In the gearbox of a tracked carrier, this shaft takes power from one of three fixed gears and hands it to a sliding gear that selects forward or reverse. Measured from its middle, 6205 bearings (25 mm bore, 15 wide) start at 110 mm each way, the fixed gears and their spacer fill -38 to 106, and the sliding gear works between -108 and -40. All the gears have bores for an involute spline of module 2 with 16 teeth. It carries 132 N m at up to 1,900 r/min in splash oil, with pitch radii of 90 mm at the largest fixed gear and 52.5 at the sliding one; 200 a year.

One spline runs the whole 220 mm between the bearings, so the hob passes straight through and every gear uses the same broach. Its outside is 36 mm.

Two circlip grooves, at -38 and 106 mm, hold the fixed gears as one pack. Their floor is 34 mm, well above the spline's 27 mm root, so they cut only the teeth and the root stays the weakest section under torque.

There 132 N m gives 34 MPa of shear. In low the sliding gear pushes with 2.7 kN, which bends the shaft by about 140 N m with the share of the largest fixed gear: 72 MPa. The middle gear sits nearer mid-span and brings that to at most about 100 MPa.

The sliding gear would wear soft flanks, so the shaft is 16MnCr5, turned, hobbed and case-hardened. The journals are then ground to 25.01 mm, a light press fit, since the inner rings turn under a load that keeps its direction. The step from the spline down to each journal locates the bearing.

The model, in CadQuery:

```python
"""Main shaft."""

import math
import cadquery as cq


def polar(radius, angle):
    return radius * math.cos(math.radians(angle)), radius * math.sin(math.radians(angle))


BEARING_6205 = (25, 52, 15)
JOURNAL, _, BEARING_W = BEARING_6205
K5 = 0.01
TIGHT_JOURNAL = JOURNAL + K5
CIRCLIPS = {16: (15.2, 1), 25: (23.9, 1.2), 32: (30.3, 1.5), 36: (34, 1.75), 40: (37.5, 1.75), 50: (47, 2), 52: (49, 2)}  # DIN 471 groove, thickness
SHAFT_SPLINE = (2, 16)
SPLINE_D = 36
SPLINE_PLAY = 0.16
CASE_INSIDE = 110
BEARING_END = CASE_INSIDE + BEARING_W
SPEED_W, SPEED_STEP, SPEED_MID = 14, 32, 17
CLUSTER_Z = (50, -48, 0)  # places of the low, middle and high pinions along the sliding cluster that drives the fixed gears
WHEEL_Z = [SPEED_MID + way * SPEED_STEP + z for way, z in zip((1, 0, -1), CLUSTER_Z)]


def clip_groove(size, z, way):
    """The DIN 471 groove for a ring that bears at z and lies on that side of it."""
    floor, t = CIRCLIPS[size]
    return cq.Workplane("XY", origin=(0, 0, z)).circle(size / 2 + 2).circle(floor / 2).extrude(way * (t + 0.1))


MAIN_CLIPS = (WHEEL_Z[1] - SPEED_W / 2, WHEEL_Z[0] + SPEED_W / 2)


def half_tooth(module, teeth, radius, shift, backlash):
    """Half the angle that an involute tooth of 20 degrees takes at that radius."""
    pressure = math.radians(20)
    roll = math.acos(min(1, module * teeth / 2 * math.cos(pressure) / radius))
    thickness = module * (math.pi / 2 + 2 * shift * math.tan(pressure)) - backlash
    return math.degrees(thickness / (module * teeth) + math.tan(pressure) - pressure - math.tan(roll) + roll)


def tooth_gaps(module, teeth, z, length, shift=0, backlash=0):
    """What the hob takes out of a blank."""
    root, top = module * (teeth / 2 - 1.25 + shift), module * (teeth / 2 + 1.05 + shift)
    foot = max(root, module * teeth / 2 * math.cos(math.radians(20)))
    middle = 0.58 * foot + 0.42 * top
    at_foot, at_middle, at_top = (half_tooth(module, teeth, r, shift, backlash) for r in (foot, middle, top))

    gaps = cq.Workplane("XY", origin=(0, 0, z)).circle(top + 1).moveTo(*polar(root, -at_foot))
    for a in (360 * k / teeth for k in range(teeth)):
        if foot > root:
            gaps = gaps.lineTo(*polar(foot, a - at_foot))
        gaps = (
            gaps.threePointArc(polar(middle, a - at_middle), polar(top, a - at_top))
            .lineTo(*polar(top, a + at_top))
            .threePointArc(polar(middle, a + at_middle), polar(foot, a + at_foot))
        )
        if foot > root:
            gaps = gaps.lineTo(*polar(root, a + at_foot))
        gaps = gaps.threePointArc(polar(root, a + 180 / teeth), polar(root, a + 360 / teeth - at_foot))
    return gaps.close().extrude(length)


clips = MAIN_CLIPS

journals = cq.Workplane("XY").cylinder(2 * BEARING_END, TIGHT_JOURNAL / 2).faces("|Z").edges().chamfer(1)

shaft = (
    cq.Workplane("XY")
    .cylinder(2 * CASE_INSIDE, SPLINE_D / 2)
    .faces("|Z")
    .edges()
    .chamfer(1.5)
    .union(journals)
    .cut(clip_groove(SPLINE_D, clips[0], -1))
    .cut(clip_groove(SPLINE_D, clips[1], 1))
    .cut(tooth_gaps(*SHAFT_SPLINE, -CASE_INSIDE, 2 * CASE_INSIDE, backlash=SPLINE_PLAY))
)

result = shaft
```
